In a telescopic lift, a lead screw stands in a ball bearing that is let into a horizontal aluminium plate. The bearing normally pushes down into its seat. If the lift is driven down onto an obstacle, the screw pulls upward, and this part must then hold the bearing's outer ring.

Datum: the screw's axis at the plate's top face.
- Bearing 12 x 32 x 10, its top flush with the plate. Only the outer ring may be touched; it begins at about 25 mm diameter.
- Screw above the plate: 18 mm across, turning.
- Plate: 15 mm thick, may be drilled and tapped.
- Free room: 26 mm from the axis toward a motor, 29 mm toward the column's wall, 17 mm upward to a nut.
- Upward force: 2 kN, rarely.
- Enclosed, lightly greased; 20 a year.

The job is a flat ring that overlaps the bearing's outer race, so I laser cut it from 3 mm S235 and zinc plate it. No machining is needed.

The hole is 26 mm. It overlaps the 32 mm ring by 3 mm all round, misses the inner ring and leaves 4 mm round the turning screw.

The outside is a 46 mm square with rounded corners. A square puts four M5 screws in its corners, at 16 mm each way from the axis, where they clear the bearing's seat and stay inside the room toward the motor.

At 2 kN each screw takes 500 N. The plate bends most across the middle of its sides, where the hole leaves only two strips of 10 x 3 mm, together 30 mm³ of section modulus. On each half, two screws pull down with 1 kN at 16 mm from the middle, and the bearing's ring pushes up with as much at about 9.2 mm: 6.8 Nm, roughly 225 MPa if the screws' clamping is left out. That is only just under the steel's yield of 235 MPa: the plate holds the rare 2 kN, but with very little in hand. Sheet of 4 mm would bring it down to about 127 MPa, and the room under the nut allows it.

The part in CadQuery (millimetres):

```python
"""Screw keeper."""

import cadquery as cq

CLEAR = {3: 3.4, 4: 4.5, 5: 5.5, 6: 6.6, 8: 9, 10: 11, 12: 13.5}
BEARINGS = {"6802": (15, 24, 5), "6804": (20, 32, 7), "6005": (25, 47, 12), "6201": (12, 32, 10), "6700": (10, 15, 4), "6701": (12, 18, 4)}
KEEPER_T = 3
KEEPERS = {"6005": (27, 21), "6201": (23, 16)}  # by bearing, half the width of its keeper and half the pitch of the screws

number = "6201"

half, pitch = KEEPERS[number]
keeper = (
    cq.Workplane("XY")
    .rect(2 * half, 2 * half)
    .extrude(KEEPER_T)
    .edges("|Z")
    .fillet(6)
)
keeper = keeper.cut(cq.Workplane("XY").circle((BEARINGS[number][1] - 6) / 2).extrude(KEEPER_T))
keeper = keeper.cut(
    cq.Workplane("XY")
    .rarray(2 * pitch, 2 * pitch, 2, 2)
    .circle(CLEAR[5] / 2)
    .extrude(KEEPER_T)
)

result = keeper
```
